- Job: the crumb container under a hand-pushed desk vacuum. Air enters through its floor at 2 l/s. It holds 20 mL of crumbs up to 3 mm.
- Datum: centre of the underside, 3.5 mm above the desk. Rim at 16 mm.
- Fan housing: its skirt enters to height 11, radius 36.0 there and 36.44 at the rim. Above it, a band of radius 37.6 stops 0.3 mm over the rim and lands on it under load. Four grooves in the skirt, bottom radius 35.45, have a ceiling at 15.3 and a 45° floor that passes height 13.2 at radius 35.6 and falls outward. Entries span 27°. After a 20° turn the grooves end at bearings 60°, 150°, 240° and 330°.
- Spring teeth on the skirt: 45° vees at −6.8° and every 90°, tips at radius 36.7 to 37.0, heights 12.4 to 15.3. Each stands on a finger in a window 19.5° long, open below.
- Filter: flange radius 35.2, underside at 7.8; mesh at 12.0. The foam seal on the flange, free radius 36.7, fills heights 9 to 11 and presses on the cup's wall.
- Bristles: 24 tufts, 2 mm thick, 3 mm deep, on a 62 mm circle.
- Loads: 100 N down, 3 N m twist.
- 100,000 a year, indoors.

The lock must be part of the cup, so I mould it in ABS, which can stretch a little as it leaves the core. The wall is 1.6 mm and follows the skirt's 5° taper with 0.15 mm of play.

Four lugs, 24° long, reach in to radius 35.6. Both flanks slope at 45°: the lower one matches the groove's floor and lets the lugs strip off the core at about 2% stretch, and the upper one lets the filter's seal in. At 3 N m each lug end carries about 21 N. Vee notches in the wall take the spring teeth with 0.1 mm of room.

The inlet is a 14 mm collar, 8.5 mm high. It keeps crumbs from falling back and leaves 3.5 mm below the mesh, enough for a 3 mm crumb. About 24 mL fits round it up to the lip. Blind bosses hold the tufts without leaking air, and six ribs at the wall carry the filter's flange at 7.8 mm.

The part in FreeCAD (millimetres):

```python
"""Dust cup. Origin: the middle of the underside."""

import math
import FreeCAD as App
import Part
from FreeCAD import Vector

RIM_D = 80
RIM_ROUND = 0.8
TAPER = 5  # degrees; cup and body lie on one cone
CUP_H, BAND_H, BODY_H = 16, 5, 16.5
BRISTLE_FREE = 3.5
CUP_Z = BRISTLE_FREE
BAND_Z = CUP_Z + CUP_H
BODY_Z = BAND_Z + BAND_H
RIM_Z = BODY_Z + BODY_H
WALL = 1.6
RIB = 1.2
ROOT = 0.5
DRAFT, PIN_DRAFT, LEAD_IN, PLAY = 1, 0.6, 0.4, 0.15
RELIEF = 0.2  # left under a spring tooth when the housing is pressed down on the rim
CUP_ROUND = 2
MOUTH_LEAD = (0.7, 0.9)  # width and depth of the chamfer that takes in the seal and the detents
INLET_D, COLLAR_H = 14, 8.5
TUFTS, TUFT_CIRCLE, TUFT_D, TUFT_DEPTH = 24, 62, 2, 3
LEDGES, LEDGE_R = 6, 33  # ribs that carry the filter
LUGS, LUG_AT, LUG_ARC, LUG_R = 4, 48, 24, 35.6  # they narrow the bore by 1.9%, and are longer than a detent's window, so that they enter only their grooves
LUG_LOW, LUG_H, LUG_FLANK = -2.8, 0.8, 45  # the lug's crest; both flanks slope, to strip off the core and to let the seal by
SKIRT_H = 5
RIM_GAP = 0.3
FINGER_LOW = -3.6
DETENT_AT, DETENT_H, DETENT_FLANK, DETENT_ROUND, DETENT_PLAY = -6.8, 0.45, 45, 0.4, 0.1  # the tooth on each finger, and its notch in the cup's wall
FILTER_T = 1.2
SEAL_SQUEEZED = 2
FILTER_Z = BAND_Z - SKIRT_H - SEAL_SQUEEZED - FILTER_T
ORIGIN, X_AXIS, Z_AXIS = Vector(0, 0, 0), Vector(1, 0, 0), Vector(0, 0, 1)


def lean(height, angle=DRAFT):
    return height * math.tan(math.radians(angle))


def polar(radius, angle):
    return radius * math.cos(math.radians(angle)), radius * math.sin(math.radians(angle))


def flank(z):
    """Radius of the outer cone at a height above the desk."""
    return RIM_D / 2 - lean(RIM_Z - RIM_ROUND - z, TAPER)


def cup_bore(z):
    """Radius of the cup's inside at a height from its rim."""
    return flank(BAND_Z + z) - WALL


def skirt_face(z):
    return cup_bore(z) - PLAY


def rounded_face(corners, rounds=()):
    """A flat face with some of its corners rounded; rounds: (corner's index, radius)."""
    radii = dict(rounds)
    count = len(corners)
    starts, ends, edges = [], [], []
    for index, corner in enumerate(corners):
        radius = radii.get(index, 0)
        if not radius:
            starts.append(corner)
            ends.append(corner)
            continue
        back = (corners[index - 1] - corner).normalize()
        ahead = (corners[(index + 1) % count] - corner).normalize()
        half = back.getAngle(ahead) / 2
        inward = (back + ahead).normalize()
        starts.append(corner + back * (radius / math.tan(half)))
        ends.append(corner + ahead * (radius / math.tan(half)))
    for index, corner in enumerate(corners):
        radius = radii.get(index, 0)
        if radius:
            chord_middle = (starts[index] + ends[index]) * 0.5
            inward = (chord_middle - corner).normalize()
            half = inward.getAngle(starts[index] - corner)
            middle = corner + inward * (radius / math.sin(half) - radius)
            edges.append(Part.Arc(starts[index], middle, ends[index]).toShape())
        edges.append(Part.LineSegment(ends[index], starts[(index + 1) % count]).toShape())
    return Part.Face(Part.Wire(edges))


def half_section(points, rounds=(), bearing=90):
    """An outline of (radius, height) points, upright at a bearing; rounds: (point's index, radius)."""
    outline = rounded_face([Vector(radius, 0, height) for radius, height in points], rounds)
    outline.rotate(ORIGIN, Z_AXIS, bearing)
    return outline


def lug_flank(radius):
    """Height from the cup's rim of a lug's lower flank, and of the groove's floor that bears on it."""
    return LUG_LOW - lean(radius - LUG_R, LUG_FLANK)


def detent_ridge(low, high, grow=0):
    """A round-tipped V that stands out of the cup's bore and follows its taper; heights from the cup's rim."""
    tip = cup_bore(low) + DETENT_H + grow
    apex = tip + DETENT_ROUND * (1 / math.cos(math.radians(DETENT_FLANK)) - 1)
    foot = skirt_face(low) - 0.1
    half = (apex - foot) / lean(1, DETENT_FLANK)
    section = rounded_face([Vector(foot, -half, low), Vector(apex, 0, low), Vector(foot, half, low)], [(1, DETENT_ROUND)])
    section.rotate(ORIGIN, Z_AXIS, DETENT_AT)
    way = Vector(*polar(lean(high - low, TAPER), DETENT_AT), high - low)
    return section.extrude(way)


foot, mouth, bore = flank(CUP_Z), flank(BAND_Z), INLET_D / 2
cup = half_section([(bore + lean(COLLAR_H), 0), (foot, 0), (mouth, CUP_H), (mouth - WALL + MOUTH_LEAD[0], CUP_H), (cup_bore(-MOUTH_LEAD[1]), CUP_H - MOUTH_LEAD[1]),
                    (flank(CUP_Z + WALL) - WALL, WALL), (bore + RIB + lean(COLLAR_H, 2), WALL), (bore + RIB, COLLAR_H), (bore, COLLAR_H)],
                   rounds=[(0, 1.5), (1, CUP_ROUND), (5, 0.8), (6, 0.8)]).revolve(ORIGIN, Z_AXIS, 360)

# Tuft bosses and their blind holes
bosses, holes = [], []
for i in range(TUFTS):
    x, y = polar(TUFT_CIRCLE / 2, i * 360 / TUFTS)
    bosses.append(Part.makeCone(TUFT_D / 2 + RIB + 0.1, TUFT_D / 2 + RIB, TUFT_DEPTH + RIB - WALL / 2, Vector(x, y, WALL / 2)))
    holes.append(Part.makeCylinder(TUFT_D / 2, TUFT_DEPTH, Vector(x, y, 0)))
cup = cup.multiFuse(bosses).cut(Part.makeCompound(holes)).removeSplitter()
# The edges round the bosses, on the cup's floor
roots = [e for e in cup.Edges
         if isinstance(e.Curve, Part.Circle) and abs(e.Curve.Center.z - WALL) < 0.01 and e.Curve.Radius < INLET_D / 2]
cup = cup.makeFillet(ROOT, roots)

# Ribs that carry the filter
rib_h = FILTER_Z - CUP_Z
slope = lean(rib_h, PIN_DRAFT)
rib = Part.makeWedge(LEDGE_R, 0, -RIB / 2, -RIB / 2 + slope, LEDGE_R + slope,
                     mouth, rib_h, RIB / 2, RIB / 2 - slope, mouth - slope)
rib.rotate(ORIGIN, X_AXIS, 90)
rib = rib.common(Part.makeCone(foot - WALL / 2, mouth - WALL / 2, CUP_H - WALL / 2, Vector(0, 0, WALL / 2)))
ribs = [rib.rotated(ORIGIN, Z_AXIS, 180 / TUFTS + i * 360 / LEDGES) for i in range(LEDGES)]
cup = cup.multiFuse(ribs)

# Bayonet lugs, and the notches into which the detents drop
root = cup_bore(LUG_LOW) + LEAD_IN
lug = half_section([(root, lug_flank(root)), (root, LUG_LOW + LUG_H + lean(root - LUG_R, LUG_FLANK)), (LUG_R, LUG_LOW + LUG_H), (LUG_R, LUG_LOW)],
                   bearing=LUG_AT - LUG_ARC / 2).revolve(ORIGIN, Z_AXIS, LUG_ARC)
lug.translate(Vector(0, 0, CUP_H))
notch = detent_ridge(FINGER_LOW - RIM_GAP - RELIEF, 0, DETENT_PLAY)
notch.translate(Vector(0, 0, CUP_H))
turns = [i * 360 / LUGS for i in range(LUGS)]
cup = cup.multiFuse([lug.rotated(ORIGIN, Z_AXIS, turn) for turn in turns])
cup = cup.cut(Part.makeCompound([notch.rotated(ORIGIN, Z_AXIS, turn) for turn in turns]))

result = cup.removeSplitter()
Part.show(result)
```
